Design one half of a two-part joint that ties a crossbar to a landing leg on a drone. This half lies on the -z side. The opposite half is its mirror image in the plane z = 0.

Datum: the point where the two tube axes meet, with x outward along the bar and y up the leg.
- Leg tube: 28.6 mm outside, running through, leaning 4° from y toward -x as it goes up.
- Crossbar: 19.05 mm outside, coming from -x and ending at x = -18.
- M4 screws run along z through both tubes and both halves, at x = 0 and x = -42. Heads and nuts are 7 mm wide.

When a foot catches sideways, the bar pulls with about 800 N. The joint lives outdoors in mud and pesticide mist. 80,000 of this half a year.

Two tubes at 86° need a shell that fits both, which moulding in glass-filled nylon gives in one shot. The half is parted at its split face and has no undercut.

The split face stands 0.5 mm short of the middle plane. The pair therefore leaves a 1 mm gap, and the screws clamp the tubes before the halves touch. The shell is 3 mm thick round each tube. It grips 72 mm of leg and reaches x = -54, so it holds the last 36 mm of the bar.

A 3.5 mm web fills the corners between the two shells and stiffens the tee against the leg's sway. Flat bosses, 11 mm wide, seat the screw heads and nuts at 19 mm over the leg and 14 over the bar. Of the 800 N each half takes 400 on its bar screw. Over 4 x 4.5 mm of boss that is 22 MPa, even without friction.

The part in CadQuery (millimetres):

```python
"""Tee half b."""

import cadquery as cq

DRAFT = 1
LEG_D = 28.575
LEG_SPLAY = 4
BAR_D = 19.05
TEE_BOLT = 42
TEE_LEG_SEAT = 19
TEE_BAR_SEAT = 14
SPLIT = 0.5


def along_leg(body):
    return body.rotate((0, 0, 0), (0, 0, 1), LEG_SPLAY)


def level(z):
    return cq.Workplane("XY", origin=(0, 0, z))


def make_tee_half_a():
    leg = (
        cq.Workplane("XZ")
        .circle(LEG_D / 2 + 3)
        .extrude(40, both=True)
        .intersect(level(SPLIT).rect(50, 72).extrude(22 - SPLIT, taper=DRAFT))
    )
    bar = (
        cq.Workplane("YZ", origin=(-60, 0, 0))
        .circle(BAR_D / 2 + 3)
        .extrude(55)
        .intersect(level(SPLIT).rect(108, 40).extrude(22 - SPLIT, taper=DRAFT))
    )
    web = (
        level(SPLIT)
        .polyline([(-18, 33), (-44, 11), (-44, -11), (-13, -35)])
        .close()
        .extrude(4 - SPLIT, taper=DRAFT)
    )
    leg_seat = level(10).circle(5.5).extrude(TEE_LEG_SEAT - 10, taper=DRAFT)
    bar_seat = level(6).center(-TEE_BOLT, 0).circle(5.5).extrude(TEE_BAR_SEAT - 6, taper=DRAFT)

    leg_room = along_leg(cq.Workplane("XZ").circle(LEG_D / 2).extrude(45, both=True))
    bar_room = cq.Workplane("YZ", origin=(-60, 0, 0)).circle(BAR_D / 2).extrude(60)
    bolts = level(0).pushPoints([(0, 0), (-TEE_BOLT, 0)]).circle(2.2).extrude(22)

    return (
        along_leg(leg)
        .union(bar)
        .union(web)
        .union(leg_seat)
        .union(bar_seat)
        .cut(leg_room)
        .cut(bar_room)
        .cut(bolts)
    )


result = make_tee_half_a().mirror("XY")
```
